The wheels of an HO model car have plastic centres. Around each goes a conducting tyre that runs on the rail and passes on its current, about 0.13 A.

From the wheel's back, the centre's rim runs from 0.6 to 2.8 mm and is 9.7 ± 0.05 mm across. From 0.6 to 1.2 it carries a ring 0.1 mm higher all round, which slopes away by 1.5. The tread is 11.5 mm across at the flange. We need a flange 1 mm high and 0.7 to 0.9 thick, and at least 2.74 mm of width. A spring finger rubs on the back 5.5 mm from the centre, with up to 0.11 N.

The tyre may see 14 N on the rail and must never creep off its centre. 80,000 a year.

It has to conduct, wear well and be round, 80,000 times a year. Brass bar on an automatic lathe does that, with bore, tread and flange cut in one chucking so that they run true. Nickel plating keeps the contact faces from tarnishing.

The bore is 9.6 mm, which squeezes the centre by 0.1 mm. A groove 9.8 mm across takes the centre's ring and locks the tyre against creeping. At the back a lip 0.6 mm thick closes in to 8.8 mm. It stops the centre, and widens the face on which the finger rubs.

The flange is 1 mm high and 0.8 thick, the whole tyre 2.8 wide. The tread is coned by 3 degrees, so the wheelset steers itself to the middle of the track. The root and crest of the flange are rounded by 0.25 mm, and a 0.15 mm chamfer leads the centre in.

The part in CadQuery (millimetres):

```python
"""Tyre."""

from math import radians, tan
import cadquery as cq

TREAD_R = 5.75
FLANGE_H = 1.0
FLANGE_T = 0.8
TYRE_W = 2.8
TYRE_EDGE = 0.15
CONE = 3
TYRE_BORE = 9.6
LIP_BORE = 8.8
LIP_T = 0.6
RING_H = 0.1
RING_TOP = 1.2
RING_FOOT = 1.5


def slope(angle):
    return tan(radians(angle))


def tyre_section():
    """Radius across, and upward the distance from the back."""
    tip, bore = TREAD_R + FLANGE_H, TYRE_BORE / 2
    rim = TREAD_R - (TYRE_W - FLANGE_T) * slope(CONE)
    points = [
        (LIP_BORE / 2, 0),
        (tip, 0),
        (tip, FLANGE_T - FLANGE_H * slope(15)),
        (TREAD_R, FLANGE_T),
        (rim, TYRE_W),
        (bore, TYRE_W),
        (bore, RING_FOOT),
        (bore + RING_H, RING_TOP),
        (bore + RING_H, LIP_T),
        (LIP_BORE / 2, LIP_T),
    ]
    flange_corners = cq.selectors.BoxSelector(
        (TREAD_R - 0.05, 0.1, -1), (tip + 0.05, FLANGE_T + 0.1, 1)
    )
    return (
        cq.Sketch()
        .polygon(points + points[:1])
        .vertices(flange_corners)
        .fillet(0.25)
        .reset()
        .vertices(">Y or (>X and <Y)")
        .chamfer(TYRE_EDGE)
        .reset()
    )


result = (
    cq.Workplane("XZ")
    .placeSketch(tyre_section())
    .revolve(360, (0, 0, 0), (0, 1, 0))
)
```
